Back half of a prosthetic forearm: it houses battery and electronics. Datum: elbow axis; x toward the hand, y forward, z outward. It meets the front shell at y = -4, up to x = 167.

- Battery: x 38 to 123, y -9.3 to -31.7, z ±29.5. It lifts out backward by a tab at its elbow end, under a clip-on cover 1.5 mm thick.
- Metal frame: back face y = -4.7, z -15.7 to -7, M3 threads at x = 46 and 76, z = -11.35. Its end, z -15.7 to -12, reaches x = 122 and needs side support.
- Control board: centre x = 141, underside y = -2.5, holes ±21.5 by ±19.5 mm.
- Front shell: screw bosses at x = 55 and 114, z = ±26.5.
- Elbow housing: 50.4 mm across, z 4.5 to 25.8, with a rim 61.4 mm across at z -6.1 to 4.5.
- Round the elbow axis the metal frame has a ring 59.8 mm across, z -15.7 to -11.1. On it sits the trunnion, which carries the other elbow bearing: 48 mm across, z -25.5 to -15.7.
- Battery contact, soldered under the control board: x 118 to 126.4, y -20 to -2.5, z -14.2 to 10.2.
- Keypad, glued in under the cover: x 22 to 32, z ±12.5, its base at y = -28.6.
- Cover: x 20 to 134, z ±30.2, with two tongues at the elbow end and a clip at the hand end.

With 11.3 kg in the hand, both shells together carry 25 N m near x = 117. Sweat, knocks. 50 a year.

A battery bay, clip pockets and board posts face different ways, which would need a mould with several slides. At 50 a year I print it in PA12 powder, where undercuts cost nothing. The wall is 1.8 mm.

The bay has 0.3 mm play round the pack and a 2 mm floor. Two 0.6 mm rails lift the pack clear of the countersunk frame screws beneath. The bay's elbow end slopes, so the pack can tip when its tab is pulled. The shell screws sit in the bay too, hidden once the pack is in.

The frame rests on two pads. At x = 111 to 117 a cradle holds its end, so side loads do not hang on two screws. Powder printing holds only about 0.3 mm, so a 3.8 mm slot might jam on the 3.7 mm frame or leave it 0.2 mm loose on each side. The slot is drawn 3.4 mm wide, so it prints no wider than 3.7 mm, and is filed to the frame.

Four 5.6 mm posts carry the board, with 1.75 mm holes for tapping screws. Two ribs stand 0.15 mm off the elbow housing, and a third as far off the trunnion. A rib that is printed too tight is scraped. Side loads land on rib faces at the housing's rim and the frame's ring, with 20.2 mm of metal between them. At 20.4 mm apart these faces too might jam, or print 0.25 mm loose on each side. They are drawn 19.9 mm apart and scraped to the metal. The cover lies in a recess, and the wall is solid behind its two elbow-end corners, where it would otherwise be thin.

The fingertip notch at the cover's hand end reaches x = 138, but the solid round the bay ends at x = 137. With only the 1.8 mm wall beyond it, a slit 16 mm long would let sweat in to the control board. So the solid behind the notch runs on to x = 140, which leaves 2 mm.

CAD program (build123d, mm):

```python
"""Rear shell."""

import math
from functools import cache
from build123d import *

FLEX_RANGE = (-5, 135)
AXIS_DOWN, AXIS_FORE = 51, 7  # the elbow axis, below the clamp at the upper arm's end and in front of the upper arm's own axis
FOREARM_L = 250
UP = (Align.CENTER, Align.CENTER, Align.MIN)
CUT = Mode.SUBTRACT


def section(x, y0, y1, z0, z1, back, front, mid):
    """The outline across X, widest at y = mid. back, front: 2 is an ellipse, 4 is nearly square."""
    points = []
    for k in range(32):
        c, s = math.cos(k * math.pi / 16 + 3.5), math.sin(k * math.pi / 16 + 3.5)
        n, reach = (front, y1 - mid) if c > 0 else (back, mid - y0)
        r = (abs(c) ** n + abs(s) ** n) ** (-1 / n)
        points.append(Vector(x, mid + reach * r * c, (z0 + z1) / 2 + (z1 - z0) / 2 * r * s))
    return Wire([Edge.make_spline(points, periodic=True, parameters=list(range(33)))])


def dome(row, depth):
    """Rows that close an end over that depth."""
    x, y0, y1, z0, z1, back, front, mid = row
    z = (z0 + z1) / 2
    return [(x + depth * (1 - math.sqrt(1 - f * f)), mid + (y0 - mid) * f, mid + (y1 - mid) * f, z + (z0 - z) * f, z + (z1 - z) * f, back, front, mid) for f in (0.15, 0.3, 0.45, 0.6, 0.75, 0.87, 0.95, 1)]


def even(rows, count=24):
    """Rows at even steps, on curves that pass through the given ones and never overshoot them."""
    steps = [math.hypot(b[0] - a[0], max(abs(v - u) for u, v in zip(a[1:5], b[1:5]))) for a, b in zip(rows, rows[1:])]
    rates = [[(v - u) / h for u, v in zip(a, b)] for a, b, h in zip(rows, rows[1:], steps)]
    slopes = [rates[0], *([2 * p * q / (p + q) if p * q > 0 else 0 for p, q in zip(a, b)] for a, b in zip(rates, rates[1:])), rates[-1]]
    out = []
    for i in range(count):
        s, k = i * sum(steps) / (count - 1), 0
        while k < len(steps) - 1 and s > steps[k]:
            s, k = s - steps[k], k + 1
        t, h = s / steps[k], steps[k]
        out.append([(1 + 2 * t) * (1 - t) ** 2 * a + t * (1 - t) ** 2 * h * p + t * t * (3 - 2 * t) * b + t * t * (t - 1) * h * q for a, b, p, q in zip(rows[k], rows[k + 1], slopes[k], slopes[k + 1])])
    return out


@cache
def body(rows, wall=0.0, start=0, end=0, at=(0, 0, 0, 0), count=24):
    """A smooth solid through rows (x, y0, y1, z0, z1, back, front, mid), or the room inside that wall.
    start, end: the depth of a dome there; an end without one stays open. at: (x, y, z, turn about z)."""
    rows = [(*r[:5], *(r[5:7] or (2, 2)), r[7] if len(r) > 7 else (r[1] + r[2]) / 2) for r in rows]
    near = [(rows[max(k - 1, 0)], rows[min(k + 1, len(rows) - 1)]) for k in range(len(rows))]
    rows = [(r[0], *(r[i] + wall * math.hypot(1, (b[i] - a[i]) / (b[0] - a[0])) * (1 if i % 2 else -1) for i in range(1, 5)), *r[5:]) for r, (a, b) in zip(rows, near)]
    for way, depth in ((1, start), (-1, end)):
        first, *rest = rows[::way]
        first = (first[0] + way * (wall if depth else -abs(wall) / 2), *first[1:])
        rows = ((dome(first, way * (depth - wall)) if depth else [first]) + rest)[::way]
    return Pos(*at[:3]) * Rot(0, 0, at[3]) * Solid.make_loft([section(*r) for r in even(rows, count)])


def outline(points):
    """A face through corners (x, y) or (x, y, corner radius)."""
    face = Face(Wire.make_polygon([p[:2] for p in points]))
    for p in (p for p in points if len(p) > 2):
        face = face.fillet_2d(p[2], [min(face.vertices(), key=lambda v: math.hypot(v.X - p[0], v.Y - p[1]))])
    return face if face.normal_at().Z > 0 else -face


def slab(points, low, high, plane=Plane.XY, mode=Mode.ADD):
    """Extrudes an outline between two heights into the piece being built."""
    return extrude(plane.offset(low) * (outline(points) if isinstance(points, list) else points), amount=high - low, dir=plane.z_dir, mode=mode)


def polar(radius, angle):
    return radius * math.cos(math.radians(angle)), radius * math.sin(math.radians(angle))


def facing(origin, z_dir, x_dir=(1, 0, 0)):
    return Plane(origin=origin, x_dir=x_dir, z_dir=z_dir)


def rods(d, low, high, spots=((0, 0),), plane=Plane.XY, mode=Mode.ADD):
    """Round bosses between two heights."""
    with BuildSketch(mode=Mode.PRIVATE) as rounds:
        with Locations(*spots):
            Circle(d / 2)
    return slab(rounds.sketch, low, high, plane, mode)


def holes(d, low, high, spots=((0, 0),), plane=Plane.XY):
    return rods(d, low, high, spots, plane, CUT)


def block(x0, x1, y0, y1, r=0):
    return [(x, y, r) if r else (x, y) for x, y in ((x0, y0), (x1, y0), (x1, y1), (x0, y1))]


def brick(x0, x1, y0, y1, z0, z1):
    return Solid.make_box(x1 - x0, y1 - y0, z1 - z0, Plane((x0, y0, z0)))


CLEAR = {1.6: 1.7, 2: 2.4, 2.5: 2.9, 3: 3.4, 4: 4.5, 5: 5.5}


def drilled(profile, spots, plane):
    """Cuts a turned shape, which hangs below the plane, at each spot."""
    tool = Solid.revolve(Plane.XZ * outline(profile), 360, Axis.Z)
    return add([plane * (Pos(*spot) * tool) for spot in spots], mode=CUT)


def sunk(d, depth, spots, plane):
    """Clearance holes with the countersink of ISO 10642."""
    head, r = 1.12 * d, CLEAR[d] / 2
    return drilled([(0, 0), (head, 0), (r, r - head), (r, -depth), (0, -depth)], spots, plane)


@cache
def make_sleeve(bore, outside, length, edge=0.0):
    with BuildPart() as sleeve:
        Cylinder(outside / 2, length, align=UP)
        if edge:
            chamfer(sleeve.edges().filter_by(GeomType.CIRCLE), edge)
        Hole(bore / 2)
    return sleeve.part


NECK = ((0, -37, 37, -37, 37), (3, -37, 36.8, -37, 37), (8, -37, 32, -37, 37, 2, 2.1, 0), (15, -36.8, 26, -36.8, 36.8, 2, 2.4, 0), (26, -36, 25, -36.4, 36.4, 2, 2.8, 2), (38, -33, 25, -36, 36, 2.1, 3, 5), (52, -22, 25, -35, 35, 2.4, 3, 7))
DRUM_R, DRUM_EDGE_R, DRUM_W = 33, 30, 24  # the forearm's drum: in the middle, at its edges, half its width
FORE = ((0, -32, 4, -26, 26, 3, 3, -10), (18, -33.5, 12, -32, 32, 3.6, 4, -10), (36, -34.5, 16, -35, 35, 4.2, 4, -10), (60, -34.5, 20, -36, 36, 4.4, 3.4, -10), (85, -34.5, 28, -36, 36, 4.4, 2.7, -10), (112, -34.5, 34, -35.5, 35.5, 4.4, 2.3, -10),
        (135, -33.5, 32, -34, 34, 3.9, 2.2, -8), (160, -30.5, 28.5, -30.5, 30.5, 2.4, 2.1, -3), (185, -28.5, 27.5, -28, 28, 2, 2, 0), (215, -26, 26, -26, 26), (FOREARM_L, -25, 25, -25, 25))


@cache
def drum(wall=0.0):
    with BuildPart() as barrel:
        with BuildSketch(Plane.XZ):
            with BuildLine():
                r, w = DRUM_EDGE_R - wall, DRUM_W + wall
                ThreePointArc((r, -w), (DRUM_R - wall, 0), (r, w))
                Polyline((r, w), (0, w), (0, -w), (r, -w))
            make_face()
        revolve(axis=Axis.Z)
    return barrel.part


SIDE = facing((0, 0, 0), (0, -1, 0))  # x and z of a piece, seen from behind
CLAMP_L = 9.5
COVER_FRONT = 13
COVER_REAR = 34
ON_AXIS = Pos(AXIS_DOWN, AXIS_FORE, 0)


def neck_window(grow, half):
    return Solid.extrude(Plane.XY.offset(-half) * outline([(COVER_FRONT - grow, 60), (COVER_FRONT - grow, 0), (COVER_REAR - grow, 0), (COVER_REAR - grow, -60), (100, -60), (100, 60)]), (0, 0, 2 * half))


SPLINE_T = 6.5
SPLINE_Z = -4.6
SPLINE_LOW = SPLINE_Z - SPLINE_T
BELT_SPAN, BELT_TILT = 100.9, 4.4
MOTOR_AT = polar(BELT_SPAN, BELT_TILT)
MOTOR_Z = -12
HOUSING_LOW = SPLINE_Z - 1.5
HOUSING_SHOULDER = 4.5
HOUSING_D = 50.4
HOUSING_RIM = 61.4
OUTPUT_Z = 18.8
FRAME_LOW = -15.7
FRAME_TOP = -7
FRAME_R = 29.9
FRAME_BACK = -4.7
FLOOR_Y = -6.7
FRAME_SCREWS = [(x, (FRAME_LOW + FRAME_TOP) / 2) for x in (46, 76)]
TRUNNION_R = 24
FORE_T = 1.8
SEAM_Y = -4
SEAM_END = 167
PACK_X = 38
PACK_L = 85
PACK_W = 59
BAY_Y = FLOOR_Y - 2
PACK_END, PACK_Y = PACK_X + PACK_L, BAY_Y - 0.6  # the pack lies on two rails, clear of the screw heads
LID_X, LID_HALF, LID_T, KEYS = (20, 134), 30.2, 1.5, [(27, z) for z in (-7, 7)]
CLIP_X, CLIP_W, CLIP_Y, BARB, BARB_BACK, TONGUES = 130.2, 22, -19, 0.8, 1.4, (-17, 17)  # the barb's back slopes 30 degrees, so 13 N lift the cover
BAY_MOUTH = (PACK_X - 3.9, -33)  # this end of the bay slopes, so that the pack tips out when its tab is pulled
LID_DEEP, LID_LEAN_Y, LID_LEAN = -15, -28.7, 35  # at the corners the cover's edge and its recess lean, so that the shell's lip is no feather edge
LID_BACKING_Y, LID_BACKING_Z = -21.5, 26.5  # the shell is solid behind the two corners of the cover's recess
SHELL_SCREWS = [(x, z) for x in (55, 114) for z in (-26.5, 26.5)]
CRADLE_X = (111, 117)
SPARE = 0.15  # extra on each face that takes side loads from the metal; it is filed or scraped to fit
CONTACT_WAY = block(117.6, PACK_END + 3.4, -15.7, 11.7, 1.5)  # the contact is soldered to the board first, and passes here with it
CONTROL_X = 141
CONTROL_Y = -2.5
CONTROL_SCREWS = [(x, z) for x in (-21.5, 21.5) for z in (-19.5, 19.5)]
KEYPAD_Y = -28.6
FLEXED = Rot(0, 0, -FLEX_RANGE[1] - 1.5) * ON_AXIS.inverse()  # the elbow's neck as the forearm meets it, just past the stop


@cache
def forearm_skin(wall=0.0):
    """The whole forearm with its drum round the elbow axis. It is notched at both sides for the elbow's round caps,
    and scooped in front for the upper arm's lower end (neck and clamp), which it meets when the elbow is fully bent."""
    neck = (body(NECK, -0.7 - wall) - neck_window(-0.7 - wall, DRUM_W - wall - 0.2)) & brick(-5, 44, 2, 60, -60, 60)
    rim = (Plane.YZ * (Face(Wire.make_circle(NECK[0][2] + 1 + wall)) & outline(block(24, 50, -50, 50)))).face()  # sweeps in ahead of the neck
    with BuildPart() as skin:
        add(body(FORE, wall))
        add(FLEXED * neck, mode=CUT)
        add(Solid.revolve(FLEXED * rim, 12, Axis.Z), mode=CUT)
        add(FLEXED * Solid.extrude(rim, (-2 * CLAMP_L, 0, 0)), mode=CUT)
        for side in (1, -1):
            holes(2 * (DRUM_EDGE_R + 0.4 + wall), DRUM_W - wall, 50, plane=facing((0, 0, 0), (0, 0, side)))
        add(drum(wall))
    return skin.part


def lid_prism(grow):
    half = LID_HALF + grow
    foot = half - (LID_DEEP - LID_LEAN_Y) * math.tan(math.radians(LID_LEAN))
    with BuildPart() as prism:
        slab(block(LID_X[0] - grow, LID_X[1] + grow, -half, half, 4 + grow), -LID_DEEP, 45, SIDE)
        for side in (1, -1):
            slab([(LID_LEAN_Y, side * half), (LID_DEEP, side * half), (LID_DEEP, side * foot)], LID_X[0] - 1, LID_X[1] + 1, Plane.YZ, CUT)
    return prism.part.solid()


def rear_region(grow):
    return Solid.extrude(Plane.XY.offset(-60) * outline([(-60, SEAM_Y + grow), (SEAM_END + grow, SEAM_Y + grow, 5 + grow), (SEAM_END + grow, -60), (-60, -60)]), (0, 0, 120))


def drum_ribs(low):
    """Makes room for the frame's ring, and leaves ribs that bear on the elbow housing and the trunnion and take the side loads."""
    rods(2 * FRAME_R + 0.6, FRAME_LOW - 0.1, SPLINE_LOW)
    for d, z in ((HOUSING_D, HOUSING_SHOULDER - SPARE), (HOUSING_D, OUTPUT_Z - 1), (2 * TRUNNION_R, FRAME_LOW + SPARE - 2.5)):
        add(Pos(0, 0, z) * make_sleeve(d + 0.3, 2 * DRUM_R, 2.5) & brick(-50, 10, low, low + 2 * DRUM_R, -30, 30), mode=CUT)


@cache
def make_rear_shell():
    recess = lid_prism(0.2) - body(FORE, LID_T + 0.1)
    room, skin = forearm_skin(FORE_T), forearm_skin() & rear_region(0)
    with BuildPart() as inside:
        add(room)
        drum_ribs(-2 * DRUM_R)
        slab([(LID_X[0] - 4, -60), (LID_X[0] - 4, -26), (BAY_MOUTH[0] - 0.8, -26), (PACK_X - 2, FLOOR_Y), (LID_X[1] + 3, FLOOR_Y), (LID_X[1] + 3, -60)], -50, 50, mode=CUT)  # the bay
        slab(block(LID_X[1] + 2, LID_X[1] + 6, -10, 10), 28.4, 50, SIDE, CUT)  # solid behind the fingertip notch
        for side in (1, -1):
            slab(block(LID_X[0] - 2, PACK_X, -60, LID_BACKING_Y), *sorted((side * LID_BACKING_Z, side * 50)), mode=CUT)
        holes(8, -SEAM_Y, 10, SHELL_SCREWS, SIDE)
        holes(5.6, -SEAM_Y, 50, [(CONTROL_X + x, z) for x, z in CONTROL_SCREWS], SIDE)
    with BuildPart() as shell:
        add(skin)
        add(inside.part, mode=CUT)
        add(recess, mode=CUT)
        holes(HOUSING_RIM + 0.4, HOUSING_LOW - 0.2, HOUSING_SHOULDER - SPARE)
        slab(block(PACK_X - 0.3, PACK_END + 0.3, -PACK_W / 2 - 0.3, PACK_W / 2 + 0.3, 1), -BAY_Y, 50, SIDE, CUT)
        slab([(PACK_X - 0.3, PACK_Y), BAY_MOUTH, (BAY_MOUTH[0], -50), (PACK_X + 1, -50), (PACK_X + 1, PACK_Y)], -PACK_W / 2 - 0.3, PACK_W / 2 + 0.3, mode=CUT)
        for z in (-20, 20):
            slab(block(PACK_X + 3, PACK_END - 3, z - 2, z + 2), -BAY_Y, -PACK_Y, SIDE)
        slab(block(LID_X[1], LID_X[1] + 4, -8, 8), 30.4, 50, SIDE, CUT)  # notch for a fingertip
        slab(block(PACK_END, PACK_END + 3.4, -14.2, 10.2), -SEAM_Y, 50, SIDE, CUT)
        slab([(CLIP_X - 2.6, -50), (CLIP_X - 2.6, CLIP_Y + 1), (CLIP_X + 1.6 + BARB, CLIP_Y + 1), (CLIP_X + 1.6 + BARB, CLIP_Y - 1.55), (CLIP_X + 1.4, CLIP_Y - 1.9 - BARB_BACK), (CLIP_X + 1.4, -50)], -CLIP_W / 2 - 0.4, CLIP_W / 2 + 0.4, mode=CUT)
        slab(block(KEYS[0][0] - 5.2, KEYS[0][0] + 5.2, -12.7, 12.7, 2), -KEYPAD_Y, 50, SIDE, CUT)
        slab(block(KEYS[0][0] + 0.6, KEYS[0][0] + 4.6, -3.5, 3.5, 1), 20, 30, SIDE, CUT)  # passes the keypad's plug
        for z in TONGUES:
            slab(block(LID_X[0] - 2.6, LID_X[0] + 5.5, z - 4.3, z + 4.3), 27.5, 30.4, SIDE, CUT)
            slab(block(LID_X[0] - 0.2, LID_X[0] + 5.5, z - 4.3, z + 4.3), 27.5, 40, SIDE, CUT)
        holes(3.2, -SEAM_Y, 10, SHELL_SCREWS, SIDE)
        holes(6, -SEAM_Y + 2, 50, SHELL_SCREWS, SIDE)
        slab(CONTACT_WAY, -SEAM_Y, -BAY_Y, SIDE, CUT)
        for x, _ in FRAME_SCREWS:  # pads under the frame, and the cradle with its cross rib
            slab(block(x - 5, x + 5, FLOOR_Y - 1, FRAME_BACK), FRAME_LOW, FRAME_TOP)
        slab([(FLOOR_Y - 1, -23.2), (CONTROL_Y, -23.2), (CONTROL_Y, FRAME_LOW + SPARE), (FRAME_BACK, FRAME_LOW + SPARE), (FRAME_BACK, MOTOR_Z - SPARE), (CONTROL_Y, MOTOR_Z - SPARE), (CONTROL_Y, 23.2), (FLOOR_Y - 1, 23.2)], *CRADLE_X, Plane.YZ)
        slab(block(MOTOR_AT[0], CRADLE_X[1], FLOOR_Y - 1, FRAME_BACK), -23.2, MOTOR_Z - 0.3)
        sunk(3, FRAME_BACK - BAY_Y, FRAME_SCREWS, SIDE.offset(-BAY_Y))
        rods(5.6, -CONTROL_Y, -SEAM_Y + 0.5, [(CONTROL_X + x, z) for x, z in CONTROL_SCREWS], SIDE)
        holes(1.75, -CONTROL_Y, -CONTROL_Y + 5.5, [(CONTROL_X + x, z) for x, z in CONTROL_SCREWS], SIDE)
    return shell.part


result = make_rear_shell()
```
